In a car charging connector, two small sockets carry the pilot signals, a few milliamps each. Design the socket. Lengths count from a seat in the plastic head, forward being toward the car, in mm.

- The car's pin is 3 across.
- The head's bore is 5.7 at the seat and narrows to 5.3 at 20 forward.
- The power sockets' mouths lie 24 forward. The pilot must make after them and break before them, so its mouth stays at least 3 further back.
- A retainer presses toward the seat from 3 behind it. Up to there 9 across is free; then its bore is at least 4, ending 29.25 behind the seat.
- One socket gets a 0.5 mm² core beforehand, the other a resistor's lead, soldered on behind the retainer.
- Low pull, since five sockets together may take at most 100 N. Thousands of matings, outdoors.
- 4,000 a year.

The signal is weak, so steady contact matters more than conductivity, and I choose phosphor bronze for its spring, silvered. The part is round throughout: it is turned from bar and then slit.

Two crossing slits, 0.6 wide and 16 long, make four fingers. Their mouth is bored 2.88, which is 0.12 under the pin, over the first 4 mm. Behind it the bore opens to 3.12, so only the tips rub. A finger tilts as it opens, so the pin bears on the rear edge of the tight mouth, 16 forward and 12 from the slits' root. There the finger moves out 0.06, and its tip 0.09. Taken as a flat strip 0.94 thick and 12 long, a finger presses with about 2 N at about 65 MPa, so it doesn't set.

The mouth lies 20 forward, 4 behind the power sockets. The body is 5 across and floats in its bore to find the pin.

A collar, 7.5 across and 3 long, is held between seat and retainer. The 3.5 barrel ends at 32, past the retainer, to be soldered; its 1.6 bore takes the core.

The part in build123d (millimetres):

```python
"""Pilot contact."""

from build123d import *

WELL_DEPTH = 35.5
HEAD_IN = 38
GUN_WALL = 2.5
SEAT_X = WELL_DEPTH - HEAD_IN + GUN_WALL  # the contacts' collars bear here
COLLAR_L = 3
PILOT_CONTACT = (3, 5, 7.5, 3.5, 1.6, 20)
BARREL_END, CONTACT_FLOOR, CONTACT_SLIT, SLIT_ROOT = 32, 2, 0.6, 4
CONTACT_BAND, CONTACT_GRIP, RELIEF_END = 4, 0.12, 5  # the mouth is this much under the pin, the bore behind it as much over
ON = (Align.CENTER, Align.CENTER, Align.MIN)
CUT = Mode.SUBTRACT


def outline(corners):
    """A face through corners (x, y) or (x, y, radius)."""
    with BuildSketch() as sketch:
        Polygon(*[c[:2] for c in corners], align=None)
        for x, y, radius in (c for c in corners if len(c) == 3):
            fillet(sketch.vertices().sort_by_distance((x, y, 0))[0], radius)
    return sketch.sketch


def socket_contact(pin, body, collar, barrel, bore, reach):
    """A slit socket whose fingers the pin spreads, with a collar at z = 0 and a crimp barrel behind it."""
    end, mouth, relief = BARREL_END - SEAT_X, (pin - CONTACT_GRIP) / 2, (pin + CONTACT_GRIP) / 2
    with BuildPart() as contact:
        section = outline([(0, -CONTACT_FLOOR), (mouth, -CONTACT_FLOOR), (mouth, -RELIEF_END), (relief, -RELIEF_END), (relief, CONTACT_BAND - reach),
                           (mouth, CONTACT_BAND - reach), (mouth, 0.5 - reach), (mouth + 0.5, -reach), (body / 2, -reach), (body / 2, 0),
                           (collar / 2, 0), (collar / 2, COLLAR_L), (barrel / 2, COLLAR_L), (barrel / 2, end), (bore / 2, end),
                           (bore / 2, end - 2 * pin), (0, end - 2 * pin)])
        revolve(Plane.XZ * section, Axis.Z)
        with Locations(Pos(0, 0, -reach), Pos(0, 0, -reach) * Rot(0, 0, 90)):
            Box(body, CONTACT_SLIT, reach - SLIT_ROOT, align=ON, mode=CUT)
    return contact.part


result = socket_contact(*PILOT_CONTACT)
```
